At its free end, a linear module needs a closure that hides a bearing housing and finishes the body. From the base's end face, centre line and underside, the base offers two M4 threads at ±49 mm, 20 mm high. The housing sticks out 3.5 mm, 52 mm wide from 6 to 74 mm up, with feet 94 mm wide from 25 to 35 mm up. The top cover sticks out 11 mm, with its lower edges at 64.5 mm. The body's outline is 135 mm wide up to 45 mm, narrows to 102 mm at 70.5 mm and to 64 mm at 76 mm. The cap may reach 40 mm out, must not touch the mounting surface, and needs a place for a 60 by 20 mm label. It sees knocks and hands, indoors; 1,200 a year.

A hollow shape with rounded edges and no real load is a moulding, here in black ABS with 2.2 mm walls (1.7 mm at the underside) and 1° of draft. It is 27 mm deep with 10 mm edge radii and follows the body's outline. Its underside starts 0.5 mm up, so it never bears on the frame.

The top is notched 11.5 mm deep, which gives the cover's end 0.5 mm of room. The notch's floor slopes 4°, so the mould halves shut on it without a slide.

Two hollow pillars reach the base's end at the M4 threads. Their bores, 6.3 mm at the narrow end, take steel sleeves that carry the screws' clamp force, since ABS creeps under a tight screw. Pockets 9 mm across and 5 mm deep sink the heads. The label gets a 64 by 25 mm field, 0.3 mm deep.

The part in build123d (millimetres):

```python
"""End cap."""

import math
from build123d import *

TO_MOTOR = (1, 0, 0)
TO_CAP = (-1, 0, 0)
SIDES = (-1, 1)
LOW = (Align.CENTER, Align.CENTER, Align.MIN)
HALF_W = 67.5
WALL_Z = 45
SHOULDER = (51, 70.5)
SHOULDER_R = 4
CROWN_Y, TOP_Z = 32, 76
LIFT = 0.5  # the cap stands this far off the mounting surface, so that only the base bears on it
OUTLINE = [(HALF_W, 0), (HALF_W, WALL_Z), SHOULDER, (CROWN_Y, TOP_Z)]
SEAM_Z = 10.5
COVER_EDGE_Z = 64.5
CAP_L, CAP_R, CAP_WALL, DRAFT = 27, 10, 2.2, 1
CAP_NOTCH, SHUT_OFF = 11.5, 4  # the notch is this deep, 0.5 more than the top cover reaches in; its floor slopes by this angle
CAP_SCREW_Y = 49
CAP_SCREW_Z = 20
CAP_SINK_D = 9
CAP_SINK = 5
CAP_BOSS_D = 9.6
SLEEVE_D = 6
LABEL_W, LABEL_H, LABEL_Z, KNOCKOUT_W, RECESS = 64, 25, 43.5, 44, 0.3


def both_sides(far, near=None):
    """A closed outline from its +y half, and from its -y half where that differs."""
    return [*far, *[(-y, *rest) for y, *rest in reversed(near or far)]]


def facing(spot, out):
    """A place whose z axis points along out."""
    return Plane(origin=spot, x_dir=(0, 1, 0) if out[0] else (1, 0, 0), z_dir=out).location


def taper(spots, out, d, length, angle, mode=Mode.ADD):
    """Drafted bosses or pins, d across at the spots and narrowing along out."""
    with Locations(*[facing(spot, out) for spot in spots]):
        Cone(d / 2, d / 2 - length * math.tan(math.radians(angle)), length, align=LOW, mode=mode)


def cap_form(inset):
    """The cap's drafted, round-edged form, inset from its outside."""
    with BuildPart() as form:
        for depth in (0, CAP_L - inset):
            with BuildSketch(Plane.YZ.offset(-depth)):
                Polygon(*both_sides(OUTLINE), align=None)
                if inset or depth:
                    offset(amount=-inset - depth * math.tan(math.radians(DRAFT)), kind=Kind.INTERSECTION)
        loft(ruled=True)
        fillet(form.faces().sort_by(Axis.X)[0].edges().sort_by(Axis.Z)[1:], CAP_R - inset)
        if inset:
            fillet(form.faces().sort_by(Axis.Z)[0].edges().filter_by(lambda edge: edge.center().X < -1), 1)
        else:
            ridges = [form.edges().sort_by_distance((x, s * y, z))[0] for s in SIDES for x, y, z in ((-CAP_NOTCH, *SHOULDER), (3 - CAP_L, SHOULDER[0] - 2, SHOULDER[1] - 3))]
            fillet(ridges, SHOULDER_R)
            split(bisect_by=Plane.XY.offset(LIFT).rotated((0, DRAFT, 0)))
    return form.part


def cap_outside():
    """The solid cap with its label field, a shallow mark for a cable opening, seam lines and screw pockets."""
    with BuildPart() as outside:
        add(cap_form(0))
        with BuildSketch(Plane.YZ.offset(-CAP_L)):
            with Locations((0, LABEL_Z)):
                RectangleRounded(LABEL_W, LABEL_H, 2)
            RectangleRounded(KNOCKOUT_W, 2 * SEAM_Z, 2)
        extrude(amount=RECESS, mode=Mode.SUBTRACT)
        with BuildSketch(Plane.YZ):
            with Locations(*[(s * HALF_W, SEAM_Z) for s in SIDES]):
                RegularPolygon(0.7, 4)
        extrude(amount=-CAP_L, mode=Mode.SUBTRACT)
        taper([(-CAP_L, s * CAP_SCREW_Y, CAP_SCREW_Z) for s in SIDES], TO_MOTOR, CAP_SINK_D, CAP_SINK, DRAFT, Mode.SUBTRACT)
    return outside.part


def cap_notch(reach=HALF_W):
    """The room that the top cover's end takes."""
    floor = COVER_EDGE_Z - 0.2
    with BuildPart() as notch:
        with BuildSketch(Plane.XZ):
            Polygon((-CAP_NOTCH, floor), (0, floor - CAP_NOTCH * math.tan(math.radians(SHUT_OFF))), (0, floor + reach), (-CAP_NOTCH, floor + reach), align=None)
        extrude(amount=reach, both=True)
    return notch.part


def at(x):
    return [(x, s * CAP_SCREW_Y, CAP_SCREW_Z) for s in SIDES]
with BuildPart() as cap:
    add(cap_outside())
    add(cap_form(CAP_WALL), mode=Mode.SUBTRACT)
    add(cap_notch(), mode=Mode.SUBTRACT)
    seat = CAP_SINK - CAP_L
    taper(at(CAP_WALL - CAP_L), TO_MOTOR, CAP_SINK_D + 3.6, CAP_SINK, DRAFT)  # hollow pillars bear on the base's end
    taper(at(0), TO_CAP, CAP_BOSS_D, -seat, -0.6)
    taper(at(-CAP_L), TO_MOTOR, CAP_SINK_D, CAP_SINK, DRAFT, Mode.SUBTRACT)
    taper(at(seat), TO_MOTOR, SLEEVE_D + 0.3, -seat, -0.6, Mode.SUBTRACT)

result = cap.part
```
